A cable conduit crosses beneath a robot's forearm and must be held there by a swivelling M40 gland with a lock nut. The gland's axis runs across the arm. With that axis as datum, the arm's side offers two faced bosses with M6 threads 64 mm above it, one straight above and one 32 mm further toward the elbow; their faces lie in the plane of the gland's seat. As the elbow moves, the conduit tugs on the gland with up to 100 N in any direction. Spatter and water reach the part. We build 200 arms a year, with one each.

Gland seat and bosses lie in one plane, so a flat plate does the job without a fold.

The worst tug is square to the plate: 100 N × 64 mm = 6.4 N m at the screws. There the plate is 54 mm wide less two 6.6 mm holes, and at 4 mm thickness has 109 mm³. That gives 59 MPa, a quarter of what S235 yields at.

The gland hole is 40.5 mm, with almost 10 mm of metal beside and below it. From there the outline tapers up to the two screws, and its corners are rounded because it hangs in the open, where hoses and sleeves pass.

Hole, screw holes and outline come off the laser in one go, with no machining after. Mild steel needs paint here.

The model, in build123d:

```python
"""Conduit bracket. The origin lies on the gland's axis, in the face that meets the bosses; x points toward the elbow, y down and z away from the arm."""

import math
from collections import namedtuple
from build123d import *

LEAD = 0.5  # lead-in of seats and spigots
DRILL_POINT = 140
PITCH = {3: 0.5, 4: 0.7, 5: 0.8, 6: 1, 8: 1.25, 10: 1.5, 12: 1.75, 14: 1.5, 20: 2.5, 25: 1.5, 36: 1.5, 40: 1.5, 48: 1.5}
CLEAR = {3: 3.4, 4: 4.5, 5: 5.5, 6: 6.6, 8: 9, 10: 11, 12: 13.5, 20: 22}
X, Y, Z, O = Vector(1, 0, 0), Vector(0, 1, 0), Vector(0, 0, 1), Vector(0, 0, 0)


def facing(way, at=O, across=None):
    """The plane through a point that looks along way."""
    return Plane(Vector(at), x_dir=across or (Y if abs(way.X) > 0.9 else Z if abs(way.X) > 0.6 else X), z_dir=way)


def place(way, at=O, across=None):
    return Location(facing(way, at, across))


def outline(points, on=Plane.XY):
    """A polygon; a third number rounds that corner."""
    with BuildSketch(on) as sketch:
        with BuildLine():
            Polyline([p[:2] for p in points], close=True)
        make_face()
        for u, v, r in (p for p in points if len(p) == 3):
            fillet(sketch.vertices().sort_by_distance((u, v, 0))[0], r)
    return sketch.sketch


def oblong(on, wide, high, r=0):
    with BuildSketch(on) as sketch:
        if 2 * r == wide == high:
            Circle(r)
        elif 2 * r == min(wide, high):
            SlotOverall(max(wide, high), 2 * r, rotation=90 * (high > wide))
        elif r:
            RectangleRounded(wide, high, r)
        else:
            Rectangle(wide, high)
    return sketch.sketch


def spin(points, on=Plane.XY, mode=Mode.ADD):
    """Revolves (radius, height) points about the plane's normal."""
    revolve(outline(points, Plane(on.origin, x_dir=on.x_dir, z_dir=-on.y_dir)), Axis(on.origin, on.z_dir), mode=mode)


def steps(start, *rows):
    """(radius, height) points of a stepped round from rows of (diameter, up to) or (diameter, up to, end diameter)."""
    points = []
    for d, end, *taper in rows:
        points += [p for p in ((d / 2, start), ((taper or [d])[0] / 2, end)) if p not in points[-1:]]
        start = end
    return points


Cut = namedtuple("Cut", "name kind way points size depth cored", defaults=(0,))


def arc_slot(track):
    with BuildSketch() as sketch:
        with BuildLine(mode=Mode.PRIVATE):
            middle = CenterArc((0, 0), track.r, track.start, track.end - track.start)
        SlotArc(middle, track.wide)
    return sketch.sketch


def cutter(cut):
    with BuildPart() as part:
        if cut.kind == "groove":
            snap = cut.size
            spin(steps(0, (snap.groove, cut.depth), (2 * snap.d - snap.groove, 0)))
        elif cut.kind == "track":
            extrude(arc_slot(cut.size), cut.depth, dir=-Z)
        elif cut.kind == "notch":
            wide, high, r = cut.size
            loft([oblong(Plane.XY, wide, high, r), oblong(Plane.XY.offset(0.05 - r), wide - 2 * r + 0.1, high - 2 * r + 0.1, 0.05)], ruled=True)
        elif isinstance(cut.size, tuple):
            extrude(oblong(Plane.XY, *cut.size), cut.depth if cut.kind == "face" else -cut.depth)
        else:
            spin(cutter_section(cut))
    return part.solid()


def copies(piece, places):
    return [at * piece for at in places]


def machine(cuts):
    if cuts:
        add([tool for cut in cuts for tool in copies(cutter(cut), [place(cut.way, p) for p in cut.points])], mode=Mode.SUBTRACT)


def pilot_hole(cut):
    """Diameter and full depth of the drilled hole under a thread or a reamed fit."""
    if cut.kind.startswith("tap"):
        return round(cut.size - PITCH[cut.size], 2), cut.depth + 3 * PITCH[cut.size] * (cut.kind == "tap")
    if cut.kind.startswith("ream"):
        return round(cut.size - 0.2, 1), cut.depth + (cut.kind == "ream")
    return cut.size, cut.depth


def cutter_section(cut):
    r = cut.size / 2
    if cut.kind in ("face", "back face"):
        return [(0, 0), (r, 0), (r, cut.depth), (0, cut.depth)]
    if cut.kind == "seat":
        return [(0, 0), (r + LEAD, 0), (r, -LEAD), (r, -cut.depth), (0, -cut.depth)]
    if cut.kind in ("tap", "ream", "blind"):
        core, deep = pilot_hole(cut)
        point = core / 2 / math.tan(math.radians(DRILL_POINT / 2)) * (core <= 25)
        below = [(core / 2, -cut.depth), (core / 2, -deep)] if deep > cut.depth else []
        return [(0, 0), (r, 0), (r, -cut.depth), *below, (0, -deep - point)]
    return [(0, 0), (r, 0), (r, -cut.depth), (0, -cut.depth)]


def plate(sketch, thick, cuts=()):
    with BuildPart() as part:
        extrude(sketch, thick, dir=Z)
        machine(cuts)
    return part.part


COVER_T = WASHER_T = 4
ARM_INLET = Vector(-262, 66, -86)  # the conduit crosses under the arm from a gland here
INLET_SCREWS = [ARM_INLET + Vector(x, 0, 64) for x in (0, 32)]
GLAND_M = 40


def screw_holes(points, m, thick):
    return Cut("screw holes", "hole", -Z, points, CLEAR[m], thick)


holes = [facing(Y, ARM_INLET).to_local_coords(p) for p in INLET_SCREWS]

result = plate(outline([(-30, 30, 28), (-30, -14, 20), (-10, -73, 8), (42, -73, 8), (30, 30, 28)]), COVER_T,
             [Cut("gland hole", "hole", -Z, [O], GLAND_M + 0.5, COVER_T), screw_holes(holes, 6, COVER_T)])
```
